Under the battery end of a depth gauge's sliding head, this part closes the housing from below and supports two spring contacts. Heights are from the underside of the circuit board, lengths from the head's rear end: the 1 mm thick board ends at 42.7 mm; a fixed base passes below at 1.8 mm height, from 45 mm on, and its two lugs at 0.7 mm, from 43.2 mm on; the contacts lie at 3.1 mm, and one, a leaf 2 mm wide and 0.3 mm thick, rises from there to the cell's underside, with its tip at 55 mm, 3 mm to one side of centre; and a 12.5 mm coin cell centred at 53 mm has its underside at 4.9 mm, where a thumb may press it. Two screws with heads 2.7 mm wide and 1.15 mm high enter housing bosses that end at 4.3 mm, placed at 52.9 mm, 10.4 mm either side of centre, and a 1.5 mm wide felt wiper needs a seat at 1 mm height beside the board. The housing's inner wall surrounds it, leaning in by 1° as it rises; 4,000 a year.

It must insulate the contacts and follow the housing's curved inner wall, which suits moulded ABS. The plate is 1 mm thick, from 2.1 to 3.1 mm, so it passes 0.3 mm above the base and meets the contacts at their level. Its outline leaves 0.2 mm to the wall at zero height, and 0.15 mm at the plate's top, where the wall has leaned in.

Along the inner edge a bar 1.7 mm wide reaches down to 1 mm height. It closes the gap at the board and gives the felt its seat, and it ends at 44.5 mm, short of the base's body; it passes 0.3 mm above the lugs.

A 6 × 1 mm rib stops 0.3 mm below the cell, so a thumb cannot push it far. A small post to one side, 0.3 mm lower again, leaves room for a 0.3 mm contact leaf and keeps the cell from tipping and flattening it.

Two 5 mm bosses meet the housing's at 4.3 mm. Their 1.2 mm deep recesses sink the screw heads, which would otherwise strike the base.

The model, in OpenSCAD:

```openscad
// Cell floor. Closes the cell bay and carries the contacts; a bar at its inner edge meets the board and takes the felt wiper.

$fn = 96;

BEAM_T = 4;
BASE_TOP = 6;
SENSOR_GAP = 0.2;
RAIL_H = BEAM_T + SENSOR_GAP;
SLIDER_L = 43.2;
SLIDER_W = 27;
SCREW_CLEAR = 1.6;
RELIEF_D = 3;
CONTACT_W = 2;
MINUS_Y = -3;
MINUS_T = 0.3;
CORNERS = [[0, 15.6, 3], [57.6, 14.5, 2.2], [62.3, -13.2, 2.2], [46.6, -19.6, 5], [39.8, -14, 10], [0, -16.6, 3]];  // x, y, radius
BOWS = [[38, 14.1], [61.2, -0.5], [55, -17], undef, [21, -14.1], undef];  // a point on each side, undef if straight
WALL = 1.2;
STEP_X = 44.5;
STEP_Z = BASE_TOP - RAIL_H + 0.3;
BAY_X = 42.8;
BAY_T = 1;
BAY_PLAY = 0.2;
BAY_SCREW_Y = 10.4;
BAY_BOSS_H = 2.2;
LID_Z = 7.4;
BOARD_T = 1;
CELL_X = 52.9;
CELL_H = 2.5;
REST_Y = 2;  // a rib under the cell stops it when it is pressed in
REST_L = 6;
REST_GAP = 0.3;
POST_X = 54.7;  // a post under the minus leaf's tip keeps the cell from tipping and flattening it
BAY_SCREWS = [for (y = [-BAY_SCREW_Y, BAY_SCREW_Y]) [CELL_X, y]];
CELL_Z = LID_Z - CELL_H;
EPS = 0.01;

N = len(CORNERS);

function corner(i) = [CORNERS[i % N][0], CORNERS[i % N][1]];

function circumcentre(a, m, b) =
    let (u = m - a, v = b - a)
    a + [v[1] * (u * u) - u[1] * (v * v), u[0] * (v * v) - v[0] * (u * u)] / (2 * cross(u, v));

// A side is [centre, radius, normal]. The radius is negative where the side bows
// inwards; a straight side has radius 0, a point on it as centre, and a fixed normal.
function side(i) =
    let (a = corner(i), b = corner(i + 1), m = BOWS[i], d = b - a)
    is_undef(m)
        ? [a, 0, [d[1], -d[0]] / norm(d)]
        : let (c = circumcentre(a, m, b)) [c, -sign(cross(m - a, d)) * norm(a - c), undef];

SIDES = [for (i = [0 : N - 1]) side(i)];

// Unit normal into the case, and depth inside the side, at point p
function inward(s, p) = s[1] == 0 ? s[2] : sign(s[1]) * (s[0] - p) / norm(s[0] - p);
function depth(s, p) = s[1] - (s[0] - p) * inward(s, p);

// The point at depth r from both sides, by Newton steps from p
function fillet_centre(s1, s2, r, p, steps = 8) =
    steps == 0 ? p :
    let (
        n1 = inward(s1, p),
        n2 = inward(s2, p),
        e1 = r - depth(s1, p),
        e2 = r - depth(s2, p)
    )
    fillet_centre(s1, s2, r,
        p + [e1 * n2[1] - e2 * n1[1], n1[0] * e2 - n2[0] * e1] / cross(n1, n2),
        steps - 1);

// A fillet is [centre, radius, first normal, last normal], with a negative radius in an inner corner.
function fillet(i) =
    let (
        s1 = SIDES[(i + N - 1) % N],
        s2 = SIDES[i],
        p = corner(i),
        r = -sign(cross(inward(s1, p), inward(s2, p))) * CORNERS[i][2],
        c = fillet_centre(s1, s2, r, p)
    )
    [c, r, inward(s1, c), inward(s2, c)];

FILLETS = [for (i = [0 : N - 1]) fillet(i)];

// Arc between two normals; skip leaves out points at both ends
function arc(c, r, n1, n2, skip = 0) =
    let (
        steps = $fn / 4,
        start = atan2(n1[1], n1[0]),
        turn = atan2(cross(n1, n2), n1 * n2)
    )
    [for (j = [skip : steps - skip])
        let (a = start + turn * j / steps) c - r * [cos(a), sin(a)]];

module case_outline() {
    polygon([
        for (i = [0 : N - 1])
            let (f = FILLETS[i], next = FILLETS[(i + 1) % N], s = SIDES[i])
            each concat(
                arc(f[0], f[1], f[2], f[3]),
                s[1] == 0 ? [] : arc(s[0], s[1], f[3], next[2], skip = 1)
            )
    ]);
}

// The inside of the whole housing, less the play; the side profile below cuts it to length.
module bay() {
    linear_extrude(LID_Z)
        offset(delta = -WALL - BAY_PLAY)
            case_outline();
}

// Side profile: the floor plate with the bar under its inner edge
module floor_plate() {
    intersection() {
        rotate([90, 0, 0])
            linear_extrude(2 * SLIDER_W, center = true)
                polygon([
                    [BAY_X, BOARD_T],
                    [STEP_X, BOARD_T],
                    [STEP_X, STEP_Z],
                    [BAY_X + SLIDER_L, STEP_Z],
                    [BAY_X + SLIDER_L, STEP_Z + BAY_T],
                    [BAY_X, STEP_Z + BAY_T]
                ]);
        bay();
    }
}

module rest() {
    translate([CELL_X - REST_L / 2, REST_Y - BAY_T / 2, STEP_Z])
        cube([REST_L, BAY_T, CELL_Z - REST_GAP - STEP_Z]);
}

module post() {
    translate([POST_X - BAY_T / 2, MINUS_Y - CONTACT_W / 2, STEP_Z])
        cube([BAY_T, CONTACT_W, CELL_Z - REST_GAP - MINUS_T - STEP_Z]);
}

// Heights are measured from the underside of the plate.
module screw_cylinders(diameter, bottom, top) {
    for (p = BAY_SCREWS)
        translate([p[0], p[1], STEP_Z + bottom])
            cylinder(d = diameter, h = top - bottom);
}

difference() {
    union() {
        floor_plate();
        rest();
        post();
        screw_cylinders(RELIEF_D + 2 * BAY_T, 0, BAY_BOSS_H);
    }
    screw_cylinders(RELIEF_D, -EPS, BAY_BOSS_H - BAY_T);
    screw_cylinders(SCREW_CLEAR, -EPS, BAY_BOSS_H + EPS);
}
```
